Datum: the end face of a hollow plastic shaft in a toy ball, Z outward.
- Passes the position of a removable mask to a sensing rod, and throws the mask off when it is released.
- Rod: 2 mm steel, knurled over its last 2.8 mm, ending at Z 4.7. It must stay on.
- Spring: 4 mm outside, round the rod, pressing outward at Z 1.5 with 4.6 N.
- The mask's 2.4 mm post presses inward at Z 5.7.
- Guide: a PA6 bore of 5.8 mm.
- Travel: 3.3 mm out, 1.5 mm in. The inward stop is the shaft's end face, whose hole is 4.5 mm across.
- A ram on the mask may bring 60 N onto that stop.
- Children can touch the outer end.
- 200,000 a year.

The part is a small cap on the rod's end that slides, stops and pushes. Acetal slides in PA6 without grease and is stiff enough for the stop.

It is 5.6 mm across, which leaves 0.2 mm in the guide and makes the foot wider than the shaft's 4.5 mm hole. The foot at Z 1.5 is therefore the spring's seat and the inward stop in one. If all 60 N landed there, the ring of contact, about 9 mm², would see under 7 MPa.

The bore is 1.95 mm, blind, and pressed over the knurl. The rod's end meets 1 mm of solid plastic, so a blow cannot push the plunger further down the rod; the foot passes it into the shaft's end face. A lead-in at the foot starts the press. The outer end, at Z 5.7, is bevelled by 0.5 mm for fingers. The part is moulded open and shut, parted at its foot.

The model, in build123d:

```python
"""Plunger."""

import functools
from build123d import *

ROD_D = 2
ROD_Z = (6.5, 38.7)
PLUNGER_D = 5.6
PLUNGER_Z = (35.5, 39.7)
PRESS = 0.05


def outline(*corners, plane=Plane.XZ):
    """A closed sketch; a corner with a third number is reached by an arc of that radius, bulging left if positive."""
    with BuildSketch(plane) as sketch:
        with BuildLine():
            for a, b in zip(corners, corners[1:] + corners[:1]):
                if len(b) == 3:
                    RadiusArc(a[:2], b[:2], b[2])
                else:
                    Line(a[:2], b)
        make_face()
    return sketch.sketch


@functools.cache
def make_plunger():
    """Z outward; the shaft's end face, the brief's datum, is at Z = 34 here. Pushed in, the foot meets that face."""
    (foot, top), bore, r = PLUNGER_Z, (ROD_D - PRESS) / 2, PLUNGER_D / 2
    with BuildPart() as plunger:
        revolve(outline((0, ROD_Z[1]), (bore, ROD_Z[1]), (bore, foot + 0.3), (bore + 0.3, foot), (r, foot), (r - 0.04, top - 0.5), (r - 0.5, top), (0, top)), Axis.Z)
    return plunger.part


result = make_plunger()
```
